This pedestal carries a robot arm. Origin: middle of its underside, z up, x to the rear.

- Below: a steel plate with M20 threads at (±285, ±170) and (±130, ±248), and 16 mm pins at (±298, 0).
- Above, at z = 510: a reducer with a 440 mm flange, a spigot of 370 x 7 mm and sixteen M12 threads on a 410 mm circle from 11.25°, facing down.
- Rear: a connector panel of 200 x 220 mm at x = 235, centred at z = 330, with M6 screws 89 mm to each side and 99 mm up and down.
- Inside: a coil of cables, whose bracket needs M8 threads at (126, ±20), z = 35.
- A 10 mm gauge pin is pushed up into the arm at radius 245, 135° from x, and needs a guide between z = 370 and 460.

The neck sees 15 kN m of bending. The shop handles it by hoist. 100 a year.

A hollow pedestal with a box on its side suits a sand casting in ductile iron: 100 a year pay for a pattern, not for more. The open underside carries the core.

The neck is 330 mm across with 14 mm walls, which leaves 302 mm for the cables. With the panel's opening cut out and its box ignored, 15 kN m on 620 cm³ makes 24 MPa. Eight 18 mm gussets spread the load into a foot of 640 x 560 x 35 mm.

At the top a collar, 450 mm across and 30 mm thick, overhangs the neck so that the M12 screws go in from below. Two of the sixteen would lie over the connector box, so I drill fourteen. A tongue in the open foot carries the cable bracket. Two 30 mm lugs, at 135° and 315°, have a 30 mm eye each for the hoist, and the first has the reamed gauge hole too. With one lug alone, the pedestal's centre of mass would lie 345 mm to the side of the eye and about 230 mm below it, so it would swing as it leaves the floor, hang some 56° aslant and couldn't be lowered on to its pins. From both eyes, on sling legs of 45° or steeper, which clear the collar, its 138 kg or so hang about 2° off level, because the connector box draws the centre 8 mm off the line between the eyes; a hand evens that out over the pins. Foot, collar and panel face are milled.

CAD program (CadQuery, mm):

```python
"""Base."""

import math
import cadquery as cq


def polar(r, angle):
    return r * math.cos(math.radians(angle)), r * math.sin(math.radians(angle))


def ring(circle, count, start=0.0):
    return [polar(circle / 2, start + 360 * k / count) for k in range(count)]


def corners(x, y):
    return [(x, y), (-x, y), (-x, -y), (x, -y)]


CLEAR = {12: 13.5, 20: 22}  # ISO 273 medium
SLIP = 0.05
STOCK, DRAFT = 3, 1.5  # of the sand castings
GAUGE_PIN = 10
SPIGOT, BACK = 370, 7
STOP_R = 245
CLAMP_H = 58
FOOT_HOLES = [(CLAMP_H / 2 + 27, y) for y in (-20, 20)]  # from the cable's middle
BASE_H = 510
BASE_WALL = 14
FOOT, FOOT_T = (640, 560, 40), 35
FOOT_BOLTS, FOOT_PINS, FOOT_PIN = corners(285, 170) + corners(130, 248), [(-298, 0), (298, 0)], 16
SKIRT_D, NECK_D, NECK_Z, COLLAR_D, COLLAR_T = 480, 330, 210, 450, 30
RIBS, RIB_T, RIB = 8, 18, [(160, 200), (232, 30), (268, 30), (268, 44), (172, 228), (160, 228)]
LUG_TURNS, LUG_T, LUG, LUG_EYE = (135, 315), 30, [(190, 415, 45), (345, 425, 35)], 30  # the first lug has the gauge hole too
BOX_X, BOX_Z, BOX_W, BOX_H, BOX_WALL = 235, 330, 200, 220, 18
TONGUE = (108, 237, 80, 12)  # carries the lower cable bracket, behind the connector panel
PANEL_HOLES = corners(BOX_W / 2 - 11, BOX_H / 2 - 11)
BASE_CABLE_X = 70
COLLAR_HOLES = ring(410, 16, 11.25)[1:-1]  # none over the connector box


def level(z):
    return cq.Workplane("XY", origin=(0, 0, z))


def panel(offset=0):
    return cq.Workplane("YZ", origin=(BOX_X + offset, 0, BOX_Z))


def turn(profile):
    """Revolves a profile of (diameter, z), closed along the axis, about z."""
    points = [(0, profile[0][1]), *[(d / 2, z) for d, z in profile], (0, profile[-1][1])]
    return cq.Workplane("XZ").polyline(points).close().revolve(360, (0, 0, 0), (0, 1, 0))


def touches(edge, shape):
    """Whether the middle of the edge lies on the shape."""
    return cq.Vertex.makeVertex(*edge.positionAt(0.5).toTuple()).distance(shape) < 1e-3


def base_skin():
    foot = (
        level(-STOCK)
        .placeSketch(cq.Sketch().rect(*FOOT[:2]).vertices().fillet(FOOT[2]))
        .extrude(FOOT_T + STOCK, taper=DRAFT)
        .faces(">Z").edges().fillet(4)
    )
    under = BASE_H - COLLAR_T - STOCK
    body = foot.union(turn([
        (SKIRT_D + 24, FOOT_T - 1), (SKIRT_D, FOOT_T + 6), (NECK_D + 8, NECK_Z - 14), (NECK_D, NECK_Z + 10),
        (NECK_D, under - 40), (NECK_D + 12, under - 14), (NECK_D + 40, under),
        (COLLAR_D, under), (COLLAR_D, BASE_H + STOCK),
    ]))

    # gussets
    rib = cq.Workplane("XZ", origin=(0, RIB_T / 2, 0)).polyline(RIB).close().extrude(RIB_T)
    ribs = cq.Compound.makeCompound(
        [rib.rotate((0, 0, 0), (0, 0, 1), 360 * k / RIBS).val() for k in range(RIBS)]
    )
    # the fillet runs where the gussets meet the body
    skin = (
        body.union(cq.Workplane(obj=ribs))
        .edges().filter(lambda e: touches(e, body.val()) and touches(e, ribs))
        .fillet(6)
    )

    # lifting lugs, opposite each other so that the base hangs level
    (x0, z0, r0), (x1, z1, r1) = LUG
    low = 2 * math.degrees(math.atan2(z1 - z0, x1 - x0)) - 90  # the lug's top edge is level
    (dx0, dz0), (dx1, dz1) = polar(r0, low), polar(r1, low)
    lug = (
        cq.Workplane("XZ", origin=(0, LUG_T / 2, 0))
        .moveTo(x0, z0 + r0)
        .threePointArc((x0 - r0, z0), (x0 + dx0, z0 + dz0))
        .lineTo(x1 + dx1, z1 + dz1)
        .threePointArc((x1 + r1, z1), (x1, z1 + r1))
        .close()
        .moveTo(x1, z1).circle(LUG_EYE / 2)
        .extrude(LUG_T)
    )
    for angle in LUG_TURNS:
        skin = skin.union(lug.rotate((0, 0, 0), (0, 0, 1), angle))

    # connector box
    box = panel(STOCK).rect(BOX_W, BOX_H).extrude(-BOX_X / 2).edges("|X").fillet(12)
    return skin.union(box)


def base_room():
    skirt, neck = SKIRT_D - 2 * BASE_WALL, NECK_D - 2 * BASE_WALL
    room = turn([(skirt, -STOCK), (skirt, FOOT_T), (neck + 8, NECK_Z - 18), (neck, NECK_Z + 8), (neck, BASE_H + STOCK)])
    box = (
        panel(STOCK)
        .rect(BOX_W - 2 * BOX_WALL, BOX_H - 2 * BOX_WALL)
        .extrude(-BOX_X / 2 - 10)
        .edges("|X").fillet(14)
    )
    x0, x1, width, r = TONGUE
    tongue = (
        level(-STOCK)
        .center((x0 + x1) / 2, 0)
        .rect(x1 - x0, width)
        .extrude(FOOT_T + STOCK)
        .edges("|Z").fillet(r)
    )
    return room.union(box).cut(tongue)


part = base_skin().cut(base_room())

# milled faces, the reducer's seat and the back of the collar
part = (
    part
    .cut(level(0).rect(FOOT[0] + 6, FOOT[1] + 6).extrude(-10))
    .cut(level(BASE_H).circle(COLLAR_D / 2 + 3).extrude(10))
    .cut(turn([(SPIGOT, BASE_H - BACK - 1), (SPIGOT, BASE_H - 1), (SPIGOT + 2, BASE_H)]))
    .cut(level(BASE_H - COLLAR_T).circle(COLLAR_D / 2 + 3).circle(384 / 2).extrude(-6))
    .cut(panel().rect(BOX_W + 6, BOX_H + 6).extrude(10))
)

# holes in the foot, the collar, the connector panel and the first lug
result = (
    part
    .copyWorkplane(level(FOOT_T)).pushPoints(FOOT_BOLTS).hole(CLEAR[20], FOOT_T)
    .copyWorkplane(level(FOOT_T)).pushPoints(FOOT_PINS).hole(FOOT_PIN + SLIP, FOOT_T)
    .copyWorkplane(level(FOOT_T)).pushPoints([(BASE_CABLE_X + x, y) for x, y in FOOT_HOLES]).hole(8, FOOT_T)
    .copyWorkplane(level(BASE_H)).pushPoints(COLLAR_HOLES).hole(CLEAR[12], COLLAR_T)
    .copyWorkplane(panel()).pushPoints(PANEL_HOLES).hole(6, 15)
    .copyWorkplane(panel()).pushPoints(PANEL_HOLES).hole(5, 17)
    .copyWorkplane(level(LUG[0][1] + LUG[0][2])).pushPoints([polar(STOP_R, LUG_TURNS[0])]).hole(GAUGE_PIN, 2 * LUG[0][2])
)
```
